Design the front and side guard of a gantry carriage; separate floor and roof sheets are welded into it. Datum: the beam's axis at the carriage's middle; distances forward and up, left and right as seen from the front.

- It is fixed to the edges of a back plate, 657 mm wide and 115 to 140 mm forward, with M5 threads 127.5 mm forward at ±110 and ±180 mm.
- Inside: plates up to 430 mm forward and ±235 mm high.
- Through the left side: a lift drive, 100 mm square, centred 337 mm forward at mid-height, with 12 mm cables 80 mm below its centre.
- End buffers with a 48 mm face strike the carriage's sides 145 mm forward, 35 mm up. There, steel blocks flush with the back plate's edges widen them to 180 mm forward, from -5 to 75 mm high. The left one must reach the metal behind; the right one may press through the guard with 19 kN.
- Keep above -296 mm: a valve under the guard rises to there when the lift meets its upper buffer.
- It comes off forward with the drive in place.
- 12 a year.

Removal decides the form: a U of front and two sides that pulls off forward. It is folded from one laser-cut piece of 1.5 mm DC01 sheet, 660 mm wide, so its sides lie flat on the 657 mm back plate. It is powder-coated after the floor and roof are welded in.

The front stands 465 mm forward, about 33 mm clear of the plates inside. The height runs from -262 to 278 mm, past the plates at both ends.

The left side has a slot open to the rear, so the drive needn't come out. It reaches 402 mm forward, 15 mm past the drive, and runs from -90 mm, below the cables, to 65 mm. The left buffer goes through the same slot to the metal behind. On the right, 19 kN on a 48 mm face squeezes the backed sheet with only about 10 MPa.

Four 5.5 mm holes a side take the M5 screws. Narrow ears run back along the top of both sides.

The model, in build123d:

```python
"""Cover."""

from types import SimpleNamespace as Sizes
from build123d import *

CLEAR = {4: 4.5, 5: 5.5, 6: 6.6, 8: 9, 10: 11, 12: 13.5, 27: 30}  # ISO 273
RAIL30 = Sizes(w=28, h=26, waist=20.5, pitch=80, screw=8, hole=9, head=14, sink=12, top=45, gap=6, block_w=60, block_l=97.4, steel_l=70, holes=40, deep=10, kg_m=4.47)
BLOCK_SPACER = 3  # between each size 30 block and its plate
RACK = Sizes(m=3, side=29, screw_y=10, pitch=125, head=14, sink=9, seat_w=25)
PINION = Sizes(teeth=20, face=30, hub_wall=9, length=54)
PINION_R = RACK.m * PINION.teeth / 2
RACK_TO_PINION = RACK.side - RACK.m + PINION_R  # from the rack's back
BEAM = Sizes(w=200, h=300, wall=8, length=6000, y=-310)
X_RAIL = Sizes(length=5000, y=-40, seat_w=50, seat_t=12, blocks=400)
PLATE_T = 25
COVER = Sizes(w=660, front=-465, back=-117, low=-262, high=278, t=1.5, r=6, ear=35, ear_z=250, ear_tip=6, roof=-170, screw_z=(-180, -110, 110, 180), slot=(-90, 65))
BACK = Sizes(w=COVER.w - 2 * COVER.t, h=BEAM.h + 2 * (X_RAIL.seat_t + RAIL30.top + BLOCK_SPACER), y=-140, window=(230, 280), screw_x=(45, 130, 215), dowel_x=265)
BACK_MID = BACK.y + PLATE_T / 2
RAM = Sizes(w=200, d=150, wall=6, y=-330, z=2520)
Z_RACK = Sizes(teeth=150, behind=12, y=-63, pins=5)
Z_PINION_Y = RAM.y + Z_RACK.y + RACK_TO_PINION
BELOW = (Align.CENTER, Align.CENTER, Align.MAX)
BOTH = (1, -1)


def facing(points, way):
    """A place at each point, with its z axis along way."""
    return [Plane(point, z_dir=way).location for point in points]


def drill(points, out, d, depth):
    """Holes from points on a face that looks along out."""
    with Locations(*facing(points, out)):
        Cylinder(d / 2, depth, align=BELOW, mode=Mode.SUBTRACT)


def outline(plane, *corners):
    """A closed polygon, wound so that it extrudes along the plane's normal."""
    area = sum(a[0] * b[1] - a[1] * b[0] for a, b in zip(corners, corners[1:] + corners[:1]))
    with BuildSketch(plane) as shape:
        Polygon(*(corners if area > 0 else corners[::-1]), align=None)
    return shape.sketch


def channel_section(plane, w, h, t, r):
    with BuildSketch(plane) as section:
        with Locations((0, h)):
            RectangleRounded(w, 2 * h, r + t)
            RectangleRounded(w - 2 * t, 2 * (h - t), r, mode=Mode.SUBTRACT)
            Rectangle(w, h, align=(Align.CENTER, Align.MIN), mode=Mode.SUBTRACT)
    return section.sketch


def cover_side(side):
    """The free edge of one side of the cover (y, z), from its foot round to its top; the left one clears the lift drive."""
    depth, (low, high) = Z_PINION_Y - COVER.slot[1], COVER.slot
    slot = [(COVER.back, low), (depth, low), (depth, high), (COVER.back, high)] if side < 0 else []
    return [(COVER.back, COVER.low), *slot, (COVER.back, COVER.ear_z), (COVER.ear, COVER.ear_z), (COVER.ear, COVER.ear_z + COVER.ear_tip), (COVER.roof, COVER.high)]


corner = COVER.r + COVER.t
with BuildPart() as cover:
    extrude(channel_section(Plane((0, COVER.front, COVER.low)), COVER.w, 2 * corner, COVER.t, COVER.r), COVER.high - COVER.low)
    for s in BOTH:
        side = outline(Plane.YZ.offset(s * (COVER.w - COVER.t) / 2), (COVER.front + corner, COVER.low), *cover_side(s), (COVER.front + corner, COVER.high))
        extrude(side, COVER.t / 2, both=True)
        drill([(s * COVER.w / 2, BACK_MID, z) for z in COVER.screw_z], (s, 0, 0), CLEAR[5], COVER.t)

result = cover.part
```
